Beside a band saw's lower wheel, a block strips chips from the blade before they reach the tyre. Depths are from the housing's back wall.

1. It lies on a tray sloping at 45 degrees, 52 mm wide along the slope and 59 mm deep. Two M5 holes on the tray's middle line lie at 19.3 and 49.3 mm.
2. The blade runs straight down at 750 m/min, 0.65 mm thick and up to 25 mm wide, centred at 77.3 mm. It crosses the tray's plane 8.7 mm up the slope from the hole line.
3. The endless blade is changed from the front. If it wanders into the block, its teeth must survive.
4. The side wall is 23 mm level from the hole line, and the front lip is at 104 mm. The 355 mm wheel's centre lies 184 mm across and 66 mm below that line.
5. 3,000 a year.

Blade teeth may touch this block, so it is wood: a wandering blade cuts into it and stays sharp. It is routed from 9 mm plywood, 52 x 95 mm.

The kerf is 3.2 mm wide and leaves about 1.3 mm on each side of the blade. The block lies at 45 degrees while the blade runs plumb, so the kerf is milled at 45 degrees through the sheet. It is open at the front, where an endless blade can slip in, and ends 2.6 mm behind the widest one.

This open kerf leaves two prongs 37 mm long, the upper one only 12 mm wide on its top face. Solid wood could split there along its grain; crossed plies hold it together.

The block reaches past the tray on the uphill side, to 6.6 mm from the tyre. Two 5.5 mm holes take the M5 screws.

CAD program (build123d, mm):

```python
"""Chip block. It lies on the tray at 45 degrees, and the blade runs through its kerf.
x runs up the slope from the hole line, y to the front, and z = 0 is the tray's upper face. The back wall's inner face is at y = 50.66, so a depth in the brief is y - 50.66."""

from math import sqrt
from build123d import *

FRONT = (0, 1, 0)
ADD = Mode.ADD
CUT = Mode.SUBTRACT
WALL_T = 2.66
BACK_Y = 48
INSIDE_Y = BACK_Y + WALL_T
AXLE_X = -38
BLADE_Y = 128
WHEEL_R = 177.5
BLADE_WIDEST = 25
BLADE_T = 0.65
BLADE_X = AXLE_X - WHEEL_R - BLADE_T / 2
CHIP_AT, CHIP_SCREW_YS, CHIP_T, CHIP_KERF, CHIP_SLOT = (-222, 770), (70, 100), 9, 3.175, BLADE_Y - BLADE_WIDEST / 2 - 1
CHIP_OUTLINE = [(x, y, 2) for x, y in ((-20, INSIDE_Y + 4), (32, INSIDE_Y + 4), (32, 150), (-20, 150))]
CHIP_CROSSING = (BLADE_X - CHIP_AT[0]) * sqrt(2)


def figure(points, mode=ADD):
    """Adds a polygon to the sketch; a third number rounds that corner."""
    face = Face(Wire.make_polygon([p[:2] for p in points]))
    for p in points:
        if len(p) > 2:
            face = face.fillet_2d(p[2], [face.vertices().sort_by_distance(p[:2])[0]])
    add(face, mode=mode)


def discs(d, places, mode=ADD):
    with Locations(*places):
        Circle(d / 2, mode=mode)


with BuildPart() as part:
    with BuildSketch():
        figure(CHIP_OUTLINE)
        discs(5.5, [(0, y) for y in CHIP_SCREW_YS], CUT)
    extrude(amount=CHIP_T)
    with BuildSketch(Plane((CHIP_CROSSING, CHIP_SLOT + 30, 0), FRONT, (1, 0, 1))):
        SlotCenterToCenter(60, CHIP_KERF)
    extrude(amount=20, both=True, mode=CUT)

result = part.part
```
